Where a robot joint turns, a rubber ring seals the seam. The rubber turns with one side, and its lip rubs on the other. Design the running surface for that lip, fixed to the mouth of a painted aluminium barrel.

- The barrel's end face is z = 0, its inside toward +z. The face is 115.2 mm across.
- Its mouth is bored to 112 mm for 4.3 mm. Three keyways, 120° apart, are 4 mm wide, 1 mm deep and 4.2 mm long, with rounded corners.
- The lip presses lightly at radius 56.2 to 56.8, on a plane 0.6 mm in front of the end face.
- A gear unit 109.96 mm across must pass through.
- Rubbing speed is up to 0.18 m/s, dry, for the arm's life.
- The surface must not creep round with the lip.
- 12,000 a year.

The lip runs dry and is never serviced, so the surface has to be slippery by itself. PTFE does that. It can't be injection moulded like a common thermoplastic, so the ring is turned from tube and its keys are milled.

A 0.6 mm flange covers the barrel's end face out to 115.2 mm and puts the running plane where the lip expects it. Behind it a 4 mm skirt goes into the mouth. It is 0.04 mm larger in radius than the bore, for a light press fit. That fit also closes the skirt's own bore by 0.08 mm. A bore of 110 mm would shrink to 109.92 mm, which is 0.04 mm too tight for the gear, so flange, skirt and keys are bored to 110.3 mm. Once the ring is fitted, that leaves the gear 0.26 mm.

PTFE relaxes under pressure, so the press fit alone would not stop rotation for years. Three keys on the skirt, 3.9 mm wide, stand 0.9 mm into the keyways. The skirt is cut away for 2.5 mm on each side of every key, which gives the cutter room to form the flanks.

CAD program (build123d, mm):

```python
"""Large wear ring. The origin lies on the axis, inside the barrel: the barrel's end face is at z = -62.9, and its inside is toward +z."""

import math
from types import SimpleNamespace as Sizes
from build123d import *

SHOULDER_HEIGHT = 162.5
UPPER_ARM = 425
LOWER_ARM = 392.2
WRIST_OFFSET = 133.3  # axis 5 beside axis 1
WRIST_DROP = 99.7  # axis 4 to axis 6
TOOL_REACH = 99.6  # axis 5 to the tool face
ELBOW_STEP = 131  # upper tube to lower tube
POSE = {"base": -4, "shoulder": 10, "elbow": 91, "wrist 1": 1, "wrist 2": -27, "wrist 3": 18}  # from the upright zero pose
TIGHT = 0.02  # on a shaft's radius, where it is pressed in
LEAD = 0.4  # lead-in chamfers
LARGE = Sizes(
    name="Large", r=58, end=-63.5, neck=60.5, band=14, band_t=2.4, band_seat=1.8, blend=(32, 2), rim=(12, 27, 62),
    lid_r=58.6, lid_draft=2, bead=3, lid_top=62, lid_tilt=6, lid_round=13, lid_wall=2, lid_screw=12, lid_grip=5, posts={45: 18, 135: 8, 225: 8, 315: 18},
    # gear, size 25, with its crossed roller bearing
    size=25, rated=67, peak=150, gear_r=55, pitch_r=31.6, roller_r=44.5, roller=3.5, seat=-21, seal_plate=3, hat=3, ring_end=-52, output=-61, output_web=8.2, cam=10,
    gear_m=4, gear_screws=12, gear_screw=40, gear_bolt_r=51, output_m=5, output_screws=16, output_screw=10, output_bolt_r=28.5, pilot_r=21,
    # motor and shaft
    stator_r=42.5, gap_r=31.5, rotor_bore_r=25.5, stack=13, stack_top=-1, winding=5.5, stator_rim=2.2, torque=1.4, amps=8.4,
    bearing="6805", shaft_r=12.5, bearing_r=18.5, bearing_w=7, shaft_bore_r=10.5, cam_r=14, press=0.03, land_r=15, front_seal=(16, 4), rear_seal=(18.5, 4), tube_r=9.5, tube_wall=2,
    snap=1.5, snap_r=(16.8, 19.1), stem_r=8.5, tube_bearing=(13, 5),
    # casting
    web=6, web_t=3.5, pocket_r=50, rib=6, window=(13, -8, 30), lead_angle=90, dowels=(165, 285), catch_boss=7, port_notch=(14, 13),
    # brake, encoders and board
    clutch=3, clutch_free=6, clutch_force=165, shim_r=21, arm=(6.2, 2.5, 8), hub_r=15, groove_r=14.3, clip=1.5, pin_r=36, catch_r=34.3, pin_angle=270, board=32, head="iC-MU150", pole=1.5, ring_r=(9.9, 17.25))
SMALL = Sizes(
    name="Small", r=38, end=-46, neck=46.2, band=7.5, band_t=1.8, band_seat=1.4, blend=(22, 6), rim=(8.5, 18, 43),
    lid_r=39.2, lid_draft=4.5, bead=4, lid_top=51, lid_tilt=3, lid_round=13, lid_wall=1.8, lid_screw=6, lid_grip=1.8, posts={60: 12, 180: 12, 300: 12},
    # gear, size 14, with its crossed roller bearing
    size=14, rated=7.8, peak=28, gear_r=35, pitch_r=17.8, roller_r=27, roller=2.5, seat=-14, seal_plate=2.5, hat=2, ring_end=-36, output=-44, output_web=6.2, cam=6.5,
    gear_m=3, gear_screws=9, gear_screw=30, gear_bolt_r=32, output_m=3, output_screws=12, output_screw=10, output_bolt_r=20, pilot_r=15,
    # motor and shaft
    stator_r=25, gap_r=17.5, rotor_bore_r=13, stack=8, stack_top=-0.5, winding=4, stator_rim=1.6, torque=0.25, amps=1.5,
    bearing="6803", shaft_r=8.5, bearing_r=13, bearing_w=5, shaft_bore_r=7, cam_r=9.5, press=0.02, land_r=11, front_seal=(11.5, 3), rear_seal=(14, 4), tube_r=6.5, tube_wall=1.5,
    snap=1.2, snap_r=(11.65, 13.4), stem_r=6, tube_bearing=(9, 4),
    # casting
    web=4.5, web_t=3, pocket_r=31, rib=5, window=(9, -6, 22), lead_angle=120, dowels=(140, 260), catch_boss=4.7, port_notch=(12, 9),
    # brake, encoders and board
    clutch=2.8, clutch_free=5.5, clutch_force=30, shim_r=15, arm=(6, 4, 4), hub_r=11, groove_r=10.5, clip=1.2, pin_r=22, catch_r=22, pin_angle=240, board=28, head="iC-MU", pole=1.28, ring_r=(7.5, 15))
LARGE.plugs = {"J1": (43, 16.5, 90), "J2": (43, -16.5, 90), "J3": (28, 5, 90), "J4": (30, -7, 90), "J5": (-9, 33, 0), "J6": (-19, -33, 90)}
SMALL.plugs = {"J1": (24.5, -15, 60), "J2": (-22, 11, 60), "J3": (21, 13, 120), "J4": (19.5, -4.5, 76), "J5": (1, 24.5, 0), "J6": (-23.5, -10, 110)}
LARGE.tie_posts, SMALL.tie_posts = ((45, -1), (315, 1)), ((300, 1), (180, -1))  # the lid standoffs that hold power and bus, and the way round to their plugs
POST_IN = 8
BOARD_IN = 4
GASKET_IN = 2.6
PLATE_T = 2
SPACER = 6
BOARD_T = 1.6
PRELOAD = 1.2
FACING = 0.5
FACING_W = 4
PRESSURE_T = 1
SHIM = 0.5
STAR_CLEAR = 0.5
ENCODER = Sizes(pairs=32, tracks=3.6, head=0.9, gap=0.4, t=1.8, slide=0.4, skirt=3, shim=0.5)
HUB = Sizes(wall=1, flange=6, t=1.5, pitch=0.5, thread=4.5, engaged=3, mouth=2, pin=2, pin_out=3.5)  # two holes take a pin spanner
SOLENOID = Sizes(r=5.5, length=18, thread=8, pitch=0.75, pin_r=1, stroke=3, ohms=72)
GASKET_T = 3
WEAR_T = 0.6
WEAR_SEAT = 4
WEAR_ROOM = 0.15  # on the radius: the press fit closes the ring's bore, and the gear must still pass
WEAR_KEY = Sizes(count=3, w=4, h=1, play=0.1, slot=2.5)  # keys on a wear ring's skirt, each between two slots, keep it from turning
WIDE = Sizes(r=LARGE.r, rim_r=42.5, neck_r=38.5, bore_r=35.5, screw_r=50)
TOOTH_H = 1.2
HALF = LARGE.band / 2
COLLAR = Sizes(bore_r=32.5, r=SMALL.r - SMALL.band_seat, seat=7.2, nose_r=34.7, length=9.5, sink=1, screws=6, at=3.6, cone_r=3.15, head_r=2.75, sunk=0.05, screw=10, room_r=32.1,
               key=6.8, key_r=34.4, slot=4.6)
LONG_NECK = WRIST_OFFSET - (LARGE.neck + LARGE.band - LARGE.end - ELBOW_STEP) + SMALL.end - SMALL.band
FOOT = Sizes(r=74.5, rim=20, neck=77, blends=(30, 40), top=SHOULDER_HEIGHT + LARGE.end - LARGE.band, bolt_r=66, hole=8.5, pin=8, pin_depth=10, room_r=(54, 50), roof=6, socket=16, socket_z=12, spot=1.5,
             cover_r=57, cover_t=1.5, recess=2, tie_y=34)
BEND = Sizes(high=ELBOW_STEP + LARGE.end - LARGE.band, out=63, wall=4.5, face=7)
SENSOR = Sizes(r=37.5, back=-TOOL_REACH - SMALL.end + SMALL.band, room_r=29, floor=-24, hub_r=15, bolt_r=10, dowel=4, dowel_seat=3.97, dowel_slot=4.6, dowel_r=10.5, spokes=(20, 140, 260), posts=(60, 180, 300), post_r=24.5, post=5,
               spoke_w=8, slot=3, leaf_r=(24.2, 25.8), leaf=22, flat=34.5, flat_z=(-39, -27), socket_z=-33, socket=8, board_r=28.4, board_flat=17, gauge_r=18,
               plugs={"J1": (4.5, -23.5, 270), "J2": (0, 23.5, 270), "J3": (10, 0, 90)})  # power, bus and tool
SENSOR.ties = [(-14, -18, 135), (-14, 18, 225)]  # power and bus: x, y and the way on to the axis
ALONG_X = Rot(0, 90, 0)
FLIP = Rot(180, 0, 0)
BASE = (Align.CENTER, Align.CENTER, Align.MIN)
CUT = Mode.SUBTRACT
for j in (LARGE, SMALL):  # sizes that follow from those above
    j.post_r, j.board_r, j.plate = j.r - POST_IN, j.r - BOARD_IN, j.board - SPACER - PLATE_T
    j.floor, j.boss_top = j.web + j.web_t, j.web + j.bearing_w + 1.8
    j.stack_low, j.coil_r = j.stack_top - j.stack, j.stator_r - j.stator_rim
    j.gasket_r = j.r - GASKET_IN + GASKET_T
    j.cam_low = j.output + j.output_web + 1.5
    j.shaft_end = j.output - PRELOAD - j.front_seal[1]
    j.mouth, j.wear_r, j.boss_low = j.end + WEAR_T, j.gear_r + 1, j.web - j.snap - 1.3
    j.catch_top, j.star_r, j.clutch_r = j.plate - SOLENOID.stroke, j.pin_r - SOLENOID.pin_r - STAR_CLEAR, j.hub_r + FACING_W
    j.star = j.catch_top + 0.7
    j.pressure = j.star - FACING - PRESSURE_T
    j.shim = j.pressure - j.clutch - SHIM
    j.track_r = ENCODER.pairs * j.pole / math.pi - ENCODER.tracks / 2
    j.ring_back, j.ring_top = j.board - ENCODER.head - ENCODER.gap - ENCODER.t, j.board + BOARD_T + ENCODER.head + ENCODER.gap + ENCODER.t
    j.hub_top, j.bearing_top, j.crown = j.ring_back - ENCODER.slide, j.ring_back - 0.5, j.ring_top + HUB.t
    j.stem, j.stem_top = j.bearing_top - j.tube_bearing[1], j.crown - HUB.mouth - ENCODER.shim
    j.hub_thread = j.stem_top - HUB.engaged, j.crown - HUB.mouth
    j.seats = {a: j.board + BOARD_T + h + j.lid_grip for a, h in j.posts.items()}
LARGE.tip, SMALL.tip = LARGE.end - HALF - TOOTH_H, SMALL.end - SMALL.band - COLLAR.sink


def frame(origin, x, z):
    return Location(Plane(origin, x_dir=x, z_dir=z))


def turned(outer, inner=(), mode=Mode.ADD, at=Location()):
    """Revolves an outline of (r, z). Both chains run upward; a third number is the radius of the arc that leads to its point."""
    points = [*outer, *reversed(inner)]
    with BuildSketch(Plane(at * Plane.XZ.location)) as section:
        with BuildLine():
            for a, b in zip(points, points[1:] + points[:1]):
                RadiusArc(a[:2], b[:2], b[2]) if len(b) > 2 else Line(a[:2], b)
        make_face()
    revolve(section.sketch, Axis(at), mode=mode)


def wear_keys(j, play, depth, mode):
    k = WEAR_KEY
    with BuildSketch(Plane.XY.offset(j.mouth)) as keys:
        with PolarLocations(j.wear_r + k.h - play - k.w / 2, k.count, 180 / k.count):
            RectangleRounded(k.w, k.w - play, k.slot / 2)
        Circle(j.gear_r + WEAR_ROOM, mode=CUT)
    extrude(keys.sketch, depth, mode=mode)


def wear_ring_outline(j):
    """Pressed into the barrel's mouth until its flange covers the end face. The flat ring's lip runs on that flange, whose rim shows as a bright line."""
    r, grip, top = j.r - LEAD, j.wear_r + 2 * TIGHT, j.mouth + WEAR_SEAT
    return [(r, j.end), (r, j.mouth), (grip, j.mouth), (grip, top)], [(j.gear_r + WEAR_ROOM, j.end), (j.gear_r + WEAR_ROOM, top)]


FOOT_AT = Rot(0, 0, -POSE["base"])
J1 = FOOT_AT * Pos(0, 0, SHOULDER_HEIGHT) * Rot(0, 0, 180 + POSE["base"])
J2 = J1 * frame((LARGE.neck + LARGE.band - LARGE.end, 0, 0), (0, 0, 1), (1, 0, 0)) * Rot(0, 0, -POSE["shoulder"])
J3 = J2 * Pos(UPPER_ARM, 0, 0) * Rot(0, 0, 180)
BEND_AT = J3 * Pos(0, 0, -ELBOW_STEP) * Rot(0, 0, 180 - POSE["elbow"])
J4 = BEND_AT * frame((LOWER_ARM, 0, 0), (-1, 0, 0), (0, 0, -1))
J5 = J4 * Rot(0, 0, POSE["wrist 1"]) * frame((0, 0, SMALL.end - SMALL.band - LONG_NECK), (0, 0, 1), (1, 0, 0))
J6 = J5 * Rot(0, 0, POSE["wrist 2"]) * frame((0, 0, -WRIST_DROP), (0, 0, 1), (0, -1, 0))
FACE_AT = J6 * Rot(0, 0, POSE["wrist 3"]) * frame((0, 0, -TOOL_REACH), (-1, 0, 0), (0, 0, -1))


def port(at, x):
    return at * ALONG_X * Pos(0, 0, x)


WIDE.at = [FOOT_AT * Pos(0, 0, FOOT.top + HALF), *[port(at, LARGE.neck + HALF) for at in (J1, J2, J3)], BEND_AT * Pos(0, 0, BEND.high + HALF)]
SCREWED = [port(J4, SMALL.neck), port(J5, LONG_NECK), port(J6, SMALL.neck), FACE_AT * Pos(0, 0, SENSOR.back) * FLIP]
LARGE.at, SMALL.at = [J1, J2, J3], [J4, J5, J6]
LARGE.outputs = [WIDE.at[k] * Pos(0, 0, HALF - LARGE.end) for k in (0, 1, 4)]
SMALL.outputs = [at * Pos(0, 0, SMALL.band - SMALL.end) for at in SCREWED[1:]]
j = LARGE

k = WEAR_KEY
with BuildPart() as part:
    turned(*wear_ring_outline(j))
    with Locations((0, 0, j.mouth)), PolarLocations(j.wear_r, k.count, 180 / k.count):
        Box(2 * k.w, k.w - k.play + 2 * k.slot, WEAR_SEAT, align=BASE, mode=CUT)
    wear_keys(j, k.play, WEAR_SEAT, Mode.ADD)

result = part.part
```
